- Closes the rod end of the short cylinder that works a subsea gripper, and guides its rod. Distances run from the cylinder's floor.
- Cylinder: 38 mm bore up to 48 mm, then 48 mm across.
- The gripper's body closes the cylinder at 53 mm. Its face has a slot 21 mm wide across the middle.
- Rod: 16 mm, chromed, 24 mm stroke.
- At full stroke the piston's front stands at 36 mm. The rod-end oil hole, 2.5 mm across, enters the bore at 37 mm and must stay open.
- Pressure: 21 MPa behind the gland, seawater in front.
- Seals to house: O-ring 34x2.5, U-cup 16x20x5, wiper 16x22x3.5.
- 10 a year.

Pressure pushes the gland outward with 21 × π/4 × (38² − 16²) = 19.6 kN. At full stroke, with the rod end drained, the piston stops on the gland and pushes harder: 21 × π/4 × 38² = 23.8 kN. The gland needs no thread: a 47.6 mm flange, 4.8 mm thick, sits between the bore's step and the gripper's body, which takes the force on both sides of its slot. The gland is 0.2 mm short of that face, so it never holds the body off its seat.

Phosphor bronze runs well on a chromed rod and stands seawater.

The inner end starts at 36 mm, where the piston stops. Its first 3 mm are cut back to 30 mm across, so oil from the hole at 37 mm still reaches the piston. The U-cup lies inside the O-ring's level, which keeps the whole gland to 16.8 mm.

It is turned from bar. The wiper's groove is cut from its own end, as it lies just inside that face.

CAD program (CadQuery, mm):

```python
"""Claw gland. The cylinder's floor lies at z = 163, and z rises toward the gripper."""

import cadquery as cq

LEAD_IN = 0.5
SLIDE = 0.08
RELIEF = 0.2
SEAL_GROOVE = {2: (1.5, 2.8), 2.5: (2, 3.3)}  # an O-ring's cord: depth, width
SLEEVE_FLOOR, SLEEVE_BORE, SLEEVE_MOUTH, SLEEVE_MOUTH_Z = 163, 38, 48, 211
CLAW_SPIGOT = 216
CLAW_PISTON_LENGTH, CLAW_PISTON_ROD, CLAW_PISTON_STROKE, CLAW_PISTON_SEAL = 12, 16, 24, 2
GLAND_NOSE = 3


def seal_groove(d, z, size):
    """Points of a seal's groove about z, where a shaft and a bore of size d meet: rising on the shaft."""
    depth, width = SEAL_GROOVE[size]
    skin, root, half = (d - SLIDE) / 2, d / 2 - depth, width / 2
    return [(skin, z - half), (root, z - half), (root, z + half), (skin, z + half)]


ROD_SEAL, WIPER = 5, (3, 3.5)  # width of the seal's groove; depth and width of the wiper's


def gland_bore(rod, front, wiper, seal, depth):
    """Falling points of the grooves for the wiper and the rod seal. The room between the two is packed with grease, and holds no air."""
    return [(rod + 1, front), (rod + 1, wiper + WIPER[1]), (rod + WIPER[0], wiper + WIPER[1]), (rod + WIPER[0], wiper), (rod, wiper),
            (rod, seal + ROD_SEAL), (rod + depth, seal + ROD_SEAL), (rod + depth, seal), (rod, seal)]


CLAW_GLAND_START = SLEEVE_FLOOR + CLAW_PISTON_LENGTH + CLAW_PISTON_STROKE
CLAW_GLAND_SEALS = SLEEVE_MOUTH_Z - 4, SLEEVE_MOUTH_Z - 7.5, CLAW_SPIGOT - RELIEF - 5  # O-ring, rod seal, wiper


def claw_gland_section():
    z, r, rod, flange, top = CLAW_GLAND_START, (SLEEVE_BORE - SLIDE) / 2, CLAW_PISTON_ROD / 2, SLEEVE_MOUTH / 2 - 0.2, CLAW_SPIGOT - RELIEF
    ring, seal, wiper = CLAW_GLAND_SEALS
    return [(rod + LEAD_IN, z), (r - 4, z), (r - 4, z + GLAND_NOSE), (r - LEAD_IN, z + GLAND_NOSE), (r, z + GLAND_NOSE + LEAD_IN), *seal_groove(SLEEVE_BORE, ring, 2.5),
            (r, SLEEVE_MOUTH_Z), (flange, SLEEVE_MOUTH_Z), (flange, top), *gland_bore(rod, top, wiper, seal, CLAW_PISTON_SEAL), (rod, z + LEAD_IN)]


points = claw_gland_section()

result = cq.Workplane("XZ").polyline(points).close().revolve(360, (0, 0, 0), (0, 1, 0))
```
